An angled signal connector has to stand on the rear shield of a motor, high enough for its barrel to stay above the top of the motor's frame. The shield offers a small flat pad with a 14 mm cable hole in its middle and M4 threads, 8.6 mm deep, 21.5 mm to both sides. The frame's top edge is 33 mm above the pad. The connector has a 25.4 mm square flange, 3 mm thick, held by four M3 x 8 screws on a 19.8 mm square, and comes with its own seal under the flange. Its barrel is 26 mm across, with its axis 19.5 mm above the flange's underside, and points along the line of the M4 threads. The joint must keep out splashing water. 2,000 are needed a year.

To keep the barrel above the frame, the block must be at least 33 + 13 - 19.5 = 26.5 mm high; 27.5 mm leaves 1 mm of air.

The outline is the same all the way up, so the block is sawn from an extruded 6063 profile and faced at both ends. It is a lozenge, 53 x 29 mm: wide in the middle to carry the whole flange, and drawn out to round tips for the two M4 screws. Their heads lie beside the flange, one of them below the barrel. M4 x 35 screws reach 7.5 mm into the pad.

A 14 mm hole carries the cable straight through. Round it, the underside has a groove 1.55 mm deep for an 18 x 2 O-ring, which is squeezed by about a fifth. Both M4 holes lie outside the ring. The four M3 threads on top end blind.

The part in CadQuery (millimetres):

```python
"""Connector adapter."""

import math
import cadquery as cq

TAP_DRILL = {3: 2.5, 4: 3.3, 5: 4.2, 6: 5.0, 8: 6.8, 12: 10.2, 16: 14.5, 25: 23.5}
CLEARANCE = {3: 3.4, 4: 4.5, 5: 5.5, 6: 6.6, 8: 9}
GROOVE_DEPTH = 1.55
SOCKET_THREAD = 5.8
SOCKET_DRILL = 6.6
ADAPTER_TIP, ADAPTER_TIP_R, ADAPTER_FLAT, ADAPTER_HALF, ADAPTER_H = 21.5, 5, 13, 14.5, 27.5
ADAPTER_RING, ADAPTER_GROOVE_W = 18, 2.6  # the O-ring under the adapter
WIRE_HOLE_D = 14
SOCKET_HOLES = 19.8


def tan(degrees):
    return math.tan(math.radians(degrees))


def tapped(size, thread, depth):
    """A blind tapped hole, from its mouth down: thread, tap drill and the drill's point."""
    core = TAP_DRILL[size] / 2
    return (
        cq.Workplane("XZ")
        .polyline([(0, 0), (size / 2, 0), (size / 2, -thread), (core, -thread), (core, -depth), (0, -depth - core / tan(59))])
        .close()
        .revolve(360, (0, 0), (0, 1))
    )


def adapter_corners():
    """The lozenge of the connector adapter, before its corners are rounded."""
    r, half, flat = ADAPTER_TIP_R, ADAPTER_HALF, ADAPTER_FLAT
    run = math.hypot(ADAPTER_TIP - flat, half)
    slope = math.atan2(half, ADAPTER_TIP - flat) - math.asin(r / run)
    tip = ADAPTER_TIP + r / math.sin(slope)
    return [(tip, 0), (flat, half), (-flat, half), (-tip, 0), (-flat, -half), (flat, -half)]


# O-ring groove
groove = (
    cq.Workplane("XY")
    .circle(ADAPTER_RING / 2 + ADAPTER_GROOVE_W)
    .circle(ADAPTER_RING / 2)
    .extrude(GROOVE_DEPTH)
)

holes = (
    cq.Workplane("XY")
    .circle(WIRE_HOLE_D / 2)
    .pushPoints([(ADAPTER_TIP, 0), (-ADAPTER_TIP, 0)])
    .circle(CLEARANCE[4] / 2)
    .extrude(ADAPTER_H)
)

socket = tapped(3, SOCKET_THREAD, SOCKET_DRILL).val()
sockets = (
    cq.Workplane("XY", origin=(0, 0, ADAPTER_H))
    .rarray(SOCKET_HOLES, SOCKET_HOLES, 2, 2)
    .eachpoint(lambda loc: socket.moved(loc), useLocalCoordinates=True)
)

adapter = (
    cq.Workplane("XY")
    .polyline(adapter_corners())
    .close()
    .extrude(ADAPTER_H)
    .edges("|Z and (>X or <X)")
    .fillet(ADAPTER_TIP_R)
    .edges("|Z and (>Y or <Y)")
    .fillet(1)
    .cut(holes)
    .cut(groove)
    .cut(sockets)
)

result = adapter
```
